- Links a servo arm to a control surface on a small model aircraft.
- Datum: the hole in the arm, 1.25 mm in diameter through 1.2 mm of plastic, with a 0.3 mm lead-in at each face.
- Other end: a clamp with a 1.3 mm bore, 121.5 mm aft of the datum, 5.5 mm nearer the wing and 2.1 mm inboard of the arm's mid-plane, which makes 121.6 mm along the rod. The rod must slide in it by a few millimetres to set neutral. The clamp pivots on a ball 3.35 mm outboard of its bore.
- The arm swings 45° each way, and the rod must not come out of it.
- Push and pull: up to 8.7 N, with nothing to steady the rod between its ends.
- Open to wet grass.
- 800 a year.

A rod 122 mm long that is pushed fails by buckling. Steel wire of 1.2 mm buckles at about 14 N, well above 8.7 N, and fits the arm's hole with 0.05 mm of play. The push acts beside the long leg, by 2.1 mm at the arm and 3.35 mm at the clamp's pivot, so at 8.7 N the leg bows by up to 5.5 mm and is stressed to about 420 MPa. A spring temper bears that; soft wire could stay bent.

At the arm a Z bend holds the rod without a loose part: in through the hole, then a 3.5 mm tail on the far side. The step is 4.2 mm with bends of 1.5 mm radius, which leaves 1.2 mm straight between them, just the arm's thickness. The hole's lead-ins leave 0.6 mm at full bore, short enough to work the bend through. It also brings the long leg 2.1 mm inboard, in line with the clamp.

The leg runs 6 mm past the clamp's middle for setting neutral. Both ends are chamfered by 0.2 mm to enter their holes.

C45 wire is bent soft, since hard wire could crack at so tight a bend, and then hardened to a spring temper. Blackening and oil keep off rust only while the oil lasts, so the rod is oiled again after landing in wet grass.

CAD program (CadQuery, mm):

```python
"""Pushrod. About the middle of its Z bend, which lies in the servo's arm."""

import math
import cadquery as cq

SERVO_AFT = 117.5
SERVO_Z = 5
ARM_R = 13
ROD_D, ROD_STEP, ROD_BEND_R, ROD_TAIL, ROD_SPARE = 1.2, 4.2, 1.5, 3.5, 6  # it buckles at 14 N; a stalled servo gives 9 at most
ROD_CHAMFER = 0.2
HORN_AFT = 239
HORN_Z = 12.5
ROD_RUN = math.hypot(HORN_AFT - SERVO_AFT, SERVO_Z + ARM_R - HORN_Z)


way = (
    cq.Workplane("XY")
    .moveTo(ROD_STEP / 2, ROD_TAIL)
    .lineTo(ROD_STEP / 2, ROD_BEND_R)
    .tangentArcPoint((ROD_STEP / 2 - ROD_BEND_R, 0), relative=False)
    .lineTo(-ROD_STEP / 2 + ROD_BEND_R, 0)
    .tangentArcPoint((-ROD_STEP / 2, -ROD_BEND_R), relative=False)
    .lineTo(-ROD_STEP / 2, -ROD_RUN - ROD_SPARE)
)
rod = (
    cq.Workplane("XZ", origin=(ROD_STEP / 2, ROD_TAIL, 0))
    .circle(ROD_D / 2)
    .sweep(way)
    .faces("%PLANE")
    .edges()
    .chamfer(ROD_CHAMFER)
)

result = rod
```
